We need a roof over the right drive wheel of a small driverless vehicle. It keeps thrown dirt out of the body, stiffens the base plate across the wheel bay, and holds the top of the wheel's spring.

Datum: floor under the vehicle's centre, x forward, y left, in mm.
- Base plate: top at z 133; bay open from x -68 to 123 and from y -157 outward.
- Wheel: 150 diameter, y -210 to -260, axis at x 0, z 75, moving 10 up and down. It comes off sideways.
- Spring: 38 diameter, axis at x 100, y -178.5. It pushes up with at most 820 N through an M10 screw in a weld nut, 17 across flats, whose pilot needs a 12.5 hole.
- A 30 x 30 post that steadies the panels stands on the roof at x 30, y -302, its foot at z 180.
- Side skin: inner face at y -318.

100 a year.

The roof has to be a box open below and on the outer side, so that the wheel can leave. I cut it from 3 mm S235, which welds straight to the base plate, and fold three walls down from one top.

The top's upper face is at z 180 for the post. Its underside at 177 leaves 17 mm over the tyre at full rise. The walls' inner faces stand 2 mm back from the edges of the bay, which leaves a land of plate inside them. The outer edge ends at y -316, 2 mm behind the skin.

The bay reaches well ahead of the wheel to take the spring. This puts the 12.5 mm hole 25 mm from the front wall and 23.5 mm from the inner one, so the 820 N goes into two walls close by and not into the middle of a flat sheet.

Each bend ends short of the next, so the brake can fold all three. The corners are then welded shut against dirt.

The model, in CadQuery:

```python
"""Right arch."""

import cadquery as cq

FRAME_Y = 318
BASE_Z, BASE_T, BASE_INSET = 128, 5, 3.5
BASE_TOP = BASE_Z + BASE_T
ARCH_X = (-70, 125)
ARCH_Y = 155
ARCH_TOP = 180
ARCH_T = 3
WELD_NUT_HOLE = 12.5
SKIN = 1.5
BODY_Y = FRAME_Y + SKIN
ARM_Y = 186
ARM_T = 15
ARM_MID = ARM_Y - ARM_T / 2
SPRING_X = 100


def block(xs, ys, zs):
    """A box between two x, two y and two z."""
    size = [abs(b - a) for a, b in (xs, ys, zs)]
    return cq.Workplane("XY").box(*size, centered=False).translate((min(xs), min(ys), min(zs)))


def make_left_arch():
    """Keeps the wheel's dirt out of the body, stiffens the base plate across its bay, and takes the spring."""
    rear, front, inner, outer = ARCH_X[0] - ARCH_T, ARCH_X[1] + ARCH_T, ARCH_Y - ARCH_T, BODY_Y - BASE_INSET
    clear = 2 * ARCH_T + 0.5  # each bend ends short of the next; the corners are welded shut
    under = ARCH_TOP - ARCH_T

    ys = (inner + clear, outer)
    ends = (
        block((rear, front), ys, (BASE_TOP, ARCH_TOP))
        .edges("|Y and >Z").fillet(2 * ARCH_T)
        .cut(block(ARCH_X, ys, (BASE_TOP, under)).edges("|Y and >Z").fillet(ARCH_T))
    )

    xs = (rear + clear, front - clear)
    back = (
        block(xs, (inner, outer), (BASE_TOP, ARCH_TOP))
        .edges("|X and >Z and <Y").fillet(2 * ARCH_T)
        .cut(block(xs, (ARCH_Y, outer), (BASE_TOP, under)).edges("|X and >Z and <Y").fillet(ARCH_T))
    )

    arch = ends.union(back)
    for xs in ((rear, ARCH_X[0]), (ARCH_X[1], front)):
        arch = arch.union(block(xs, (ARCH_Y + 0.3, outer), (BASE_TOP, ARCH_TOP - clear)))
    arch = arch.union(
        block((ARCH_X[0] + 0.3, ARCH_X[1] - 0.3), (inner, ARCH_Y), (BASE_TOP, ARCH_TOP - clear))
    )
    hole = (
        cq.Workplane("XY", origin=(SPRING_X, ARM_MID, ARCH_TOP))
        .circle(WELD_NUT_HOLE / 2)
        .extrude(-ARCH_T)
    )
    return arch.cut(hole)


result = make_left_arch().mirror("XZ")
```
